We need the front wall of the arch that carries a robot vehicle's payload deck. Heights are from the ground, widths from the vehicle's middle plane.

- It stands on two side beams, 270 to 400 mm out, tops at 224 mm, inner walls reaching down to 102 mm.
- A folded 5 mm strip is welded behind it. The strip's outer face runs through (392, 224), (392, 262), (260, 284) and (200, 380), with bend radii of 10, 5 and 10 mm. The deck lies on top.
- Batteries slide through beneath: 300 mm wide up to 276 mm, with pole caps 45 to 75 mm out reaching 292 mm. They are lifted 3 mm on the way.
- A tensioner's bolt passes through at 335 mm out, 20 mm wide and up to 233 mm high.
- A stop button and an isolator, both with 22 mm necks, sit at 340 mm height, 130 and 20 mm out on the same side.

The wall carries 1.4 kN in all, half of it 164 mm out on each side. Outdoor use; 100 a year.

A flat wall with an irregular outline and a hundred a year suits laser cutting, here from 6 mm S355. The outer edge follows the strip's outer face, so the two finish flush for welding.

The opening's top is at 297 mm. That passes the lifted pole caps, at 295 mm, and leaves a crown 83 mm deep. With 0.7 kN a side at 164 mm and support at the beams' middle, 335 mm out, the moment is 0.7 × 171 = 120 N m. On 6 × 83 mm that is about 17 MPa, and the 22.4 mm switch holes near mid-depth hardly change it.

The opening's sides slope outward to the beams. Each foot runs down the beam's inner wall to 110 mm, which gives over 100 mm of height to weld along, besides the seat on the beam's top. A round notch of 27 mm radius in each foot lets the tensioner's bolt through. The opening's upper corners have 15 mm radii.

CAD program (build123d, mm):

```python
"""Front web, drawn lying flat: x is the width from the vehicle's middle plane, y the height from the ground, and z = 0 the middle of its thickness."""

from build123d import *

ENDS = (-1, 1)
TRACK_Y = 335
SHEET, BEND_R = 5, 5
BEAM_W = 130
BEAM_TOP = 224
BEAM_IN = TRACK_Y - BEAM_W / 2
WEB_T = 6
PLATE_T = 20
HEIGHT = 400
ARCH_TOP = HEIGHT - PLATE_T
ARCH_LINE = [(392, BEAM_TOP), (392, 262), (260, 284), (200, ARCH_TOP)]
ARCH_OPENING = [(BEAM_IN, 110), (262, 110), (160, 297)]
MOUSE_R, MOUSE_Z = 27, 218
STOP_Y, ISOLATOR_Y, SWITCH_Z, SWITCH_D = 130, 20, 340, 22  # on the front web
holes = [(y, SWITCH_Z, SWITCH_D + 0.4) for y in (STOP_Y, ISOLATOR_Y)]

right = ARCH_OPENING[::-1] + [(BEAM_IN, BEAM_TOP)] + ARCH_LINE
with BuildPart() as web:
    with BuildSketch() as outline:
        Polygon(*right, *[(-y, z) for y, z in right[::-1]], align=None)
        for (y, z), r in zip(ARCH_LINE[1:] + ARCH_OPENING[-1:], (SHEET + BEND_R, BEND_R, SHEET + BEND_R, 15)):
            fillet([outline.vertices().sort_by_distance((e * y, z, 0))[0] for e in ENDS], r)
        with Locations([(e * TRACK_Y, MOUSE_Z) for e in ENDS]):
            Circle(MOUSE_R, mode=Mode.SUBTRACT)
        for y, z, d in holes:
            with Locations((y, z)):
                Circle(d / 2, mode=Mode.SUBTRACT)
    extrude(amount=WEB_T / 2, both=True)

result = web.part
```
